- Needed: 480 a year, eight to an aircraft.
- Job: turns a drone's aileron or tail surface when a servo's pushrod pulls or pushes.
- Datum: the surface's hinge line. y aft, z up. The tail surfaces are fitted the other way up, with their horns on top.
- The surface has a slot 1.6 mm wide, open at the front, above and below, and reaching to y 14. A 2 mm hinge wire runs through the slot at the datum, in a 2.3 mm bore on either side.
- The servo's axis is 34 mm ahead of the datum, at the same height. Its arm is 16 mm long and leans 20 degrees aft of straight down.
- The pushrod is 1.5 mm wire with a Z-bend, whose corners have a radius of 3 mm at the wire's middle and must pass through its hole. The surface must follow the servo one to one, up to 25 degrees each way.
- Servo peak: 0.9 N m, so up to 80 N in the pushrod at full travel.
- Outdoors, in rain.

One-to-one motion fixes the geometry. The pushrod's hole must lie 16 mm from the hinge line and lean 20 degrees aft, like the servo's arm, so that the two stay parallel. That puts it at y 5.5, z -15.

A flat plate is enough, laser-cut from 1.5 mm 5052 sheet, which resists weather and is anodised. It slides into the 1.6 mm slot and is glued. The hinge wire passes through a 2.4 mm hole with play, so that the horn doesn't bind the hinge. The slot sets the horn fore and aft and square, but not its height. A waxed 2.2 mm pin through the surface's bore and the horn must hold that while the glue sets. It is then drawn out, and leaves room for the 2 mm wire.

The load is small for the metal. At the pushrod's hole the countersinks leave 1.2 mm of the plate to bear on, and 80 N / (1.5 x 1.2 mm) gives 44 MPa.

Play matters more, since it lets the surface flutter. The hole is therefore drilled to 1.6 mm, only 0.1 mm over the wire. Both mouths are countersunk to 1.9 mm, so that the Z-bend can be worked through. In the 1.2 mm between them its corner, 2.25 mm in radius inside and 3.75 mm outside, needs 3.75 - √(2.25² - 0.6²) = 1.58 mm. That leaves 0.02 mm, so the hole mustn't be under 1.6 mm once anodised.

CAD program (CadQuery, mm):

```python
"""Control horn. Drawn in the surface's y and z, about the hinge line."""

import math
import cadquery as cq

HINGE_WIRE = 2
EYE, EYE_MOUTH = 1.6, 1.9  # a pushrod's hole is countersunk on both sides, so that the Z-bend passes
HORN_R, HORN_TILT, HORN_T, HORN_AFT = 16, 20, 1.5, 14
HORN_PIN = (HORN_R * math.sin(math.radians(HORN_TILT)), -HORN_R * math.cos(math.radians(HORN_TILT)))

# each corner (u, v, radius) of the outline
corners = [(-4, 3.5, 3), (HORN_PIN[0] - 1.5, HORN_PIN[1] - 6.5, 2.8), (HORN_AFT, -6, 2), (HORN_AFT, 2, 1), (6, 6.5, 1)]

horn = (
    cq.Workplane("XY")
    .polyline([(u, v) for u, v, r in corners])
    .close()
    .moveTo(0, 0)
    .circle(HINGE_WIRE / 2 + 0.2)
    .moveTo(*HORN_PIN)
    .circle(EYE / 2)
    .extrude(HORN_T)
    .edges(cq.selectors.RadiusNthSelector(0))
    .chamfer((EYE_MOUTH - EYE) / 2)
)
for u, v, r in corners:
    horn = horn.edges(cq.selectors.NearestToPointSelector((u, v, HORN_T / 2))).fillet(r)

result = horn
```
